- Drive wheel of a small indoor robot, styled as a tractor tyre; 100 a year, no mould budget.
- Datum: outer face of the servo horn, on the wheel axis.
- Horn: two arms, 32 mm tip to tip, 6 mm wide at the middle and 4 mm at the round tips, 1.5 mm thick, on a round hub 7 mm wide that ends 4 mm inboard. Its outer face has a well 4.7 mm wide and 0.8 deep.
- Servo output: ends 1.5 mm inboard. A 2 x 8 screw through wheel and horn must reach at least 4 mm into it.
- Robot body: 26 mm radius, end wall 10.75 mm inboard. Lugs stand 7 mm out of that wall, within 24.5 mm of the axis.
- Room: 7 mm outboard including the screw head, 32 mm radius. The body must clear the floor by 2 mm.
- Loads: 0.13 N m at stall; 50 N inward on the centre of the face.
- At 100 rpm the robot must do 0.25 m/s.

The lugs and the servo's end need room right beside the body, so the wheel is a cup: a 2 mm disc outside the horn and a 1.5 mm rim reaching back over them, 11.5 mm wide in all. The rim's inner radius is 26.25 mm, outside the lugs.

The diameter is 57.5 mm. That clears the body by 2.75 mm and gives 0.30 m/s. Twenty ribs, 1 mm high with sloping ends, make the tyre.

The horn drops into a pocket 2 mm deep with 0.3 mm clearance. Its arms carry the torque as a couple, 0.13/0.028 = 4.6 N near each tip, so the screw does not have to. A 4.2 mm spigot enters the horn's well, and the 50 N push passes through it and the horn to the servo's output. With the 2 mm disc, the screw reaches 4.5 mm into the output.

It is printed in PLA on its outer face. The shallow arcs in that face are 4.2 mm wide and bridge without support.

CAD program (CadQuery, mm):

```python
"""Wheel: outer face on z = 0, cup toward +z (inboard). The brief's datum, the horn's outer face, is at z = 2."""

import cadquery as cq

LEAD_IN = 0.4
RIB = 1.5  # thickness of the wall round the horn, three beads
WHEEL_D = 57.5
RIM_D = 55.5
WHEEL_W = 11.5
RIM_WALL = 1.5
RIM_GUSSET = 1  # between rim and disc
DISC_T = 2
FACE_CHAMFER = (0.8, 0.8)  # across, along
TREADS = 20
TREAD_W = (5.1, 4.3)  # foot, top
TREAD_ROOT = 0.2  # the flanks start this far inside the rim
TREAD_FOOT = (1.1, 11.2)  # from, to
TREAD_TOP = (1.9, 10.6)
RECESS_R = (16, 20.2)
RECESS_DEPTH = 0.4
RECESSES = [(-19, 28), (-79, 28), (-139, 28), (-227, 88)]  # middle and span, degrees from a tread
KEEPER_H = 2  # wall round the horn
SCREW_CLEAR_D = 2.4
HORN_SPAN = 32
HORN_ROOT_W = 6
HORN_TIP_D = 4
HORN_HUB_D = 7
HORN_WELL_DEPTH = 0.8
HORN_FIT = 0.3
SPIGOT_D, SPIGOT_CHAMFER = 4.2, 0.2  # the wheel's pilot in the well


def horn_outline(grow):
    """The horn's two arms and hub, grown all round."""
    tip, root, end = (HORN_SPAN - HORN_TIP_D) / 2, HORN_ROOT_W / 2 + grow, HORN_TIP_D / 2 + grow
    return (
        cq.Sketch()
        .circle(HORN_HUB_D / 2 + grow)
        .push([(-tip, 0), (tip, 0)])
        .circle(end)
        .reset()
        .polygon([(-tip, -end), (0, -root), (tip, -end), (tip, end), (0, root), (-tip, end), (-tip, -end)])
        .clean()
    )


rim, tip = RIM_D / 2, WHEEL_D / 2

# Drum and treads
foot, top = TREAD_W[0] / 2, TREAD_W[1] / 2
tread = (
    cq.Workplane("XY")
    .polyline([(rim - TREAD_ROOT, -foot), (tip, -top), (tip, top), (rim - TREAD_ROOT, foot)])
    .close()
    .extrude(WHEEL_W)
    .val()
)
wheel = (
    cq.Workplane("XY")
    .circle(rim)
    .extrude(WHEEL_W)
    .polarArray(0, 0, 360, TREADS)
    .eachpoint(lambda loc: tread.moved(loc), combine=True)
)

# Cup section: chamfered face, sloping tread ends
cup = (
    cq.Workplane("XZ")
    .polyline([
        (0, 0), (rim - FACE_CHAMFER[0], 0), (rim, FACE_CHAMFER[1]), (rim, TREAD_FOOT[0]),
        (tip, TREAD_TOP[0]), (tip, TREAD_TOP[1]), (rim, TREAD_FOOT[1]), (rim, WHEEL_W),
        (rim - RIM_WALL, WHEEL_W), (rim - RIM_WALL, DISC_T + RIM_GUSSET),
        (rim - RIM_WALL - RIM_GUSSET, DISC_T), (0, DISC_T),
    ])
    .close()
    .revolve(360, (0, 0, 0), (0, 1, 0))
)
wheel = wheel.intersect(cup)

# Arcs in the outer face
for middle, span in RECESSES:
    recess = (
        cq.Workplane("XZ")
        .moveTo(RECESS_R[0], 0)
        .rect(RECESS_R[1] - RECESS_R[0], RECESS_DEPTH, centered=False)
        .revolve(span, (0, 0, 0), (0, 1, 0))
        .rotate((0, 0, 0), (0, 0, 1), middle - span / 2)
    )
    wheel = wheel.cut(recess)

# Pocket that the horn drives, and a pilot that centres in the horn's well
disc_top = cq.Workplane("XY", origin=(0, 0, DISC_T))
pocket = disc_top.placeSketch(horn_outline(HORN_FIT)).extrude(KEEPER_H)
keeper = disc_top.placeSketch(horn_outline(HORN_FIT + RIB)).extrude(KEEPER_H).cut(pocket)
crest = keeper.faces(">Z").val()
keeper = keeper.newObject(crest.innerWires()).edges().chamfer(LEAD_IN)
spigot = (
    cq.Workplane("XY")
    .circle(SPIGOT_D / 2)
    .extrude(DISC_T + HORN_WELL_DEPTH)
    .faces(">Z")
    .edges()
    .chamfer(SPIGOT_CHAMFER)
)
wheel = (
    wheel.union(keeper)
    .union(spigot)
    .faces("<Z")
    .workplane(origin=(0, 0, 0))
    .hole(SCREW_CLEAR_D)
)

result = wheel
```
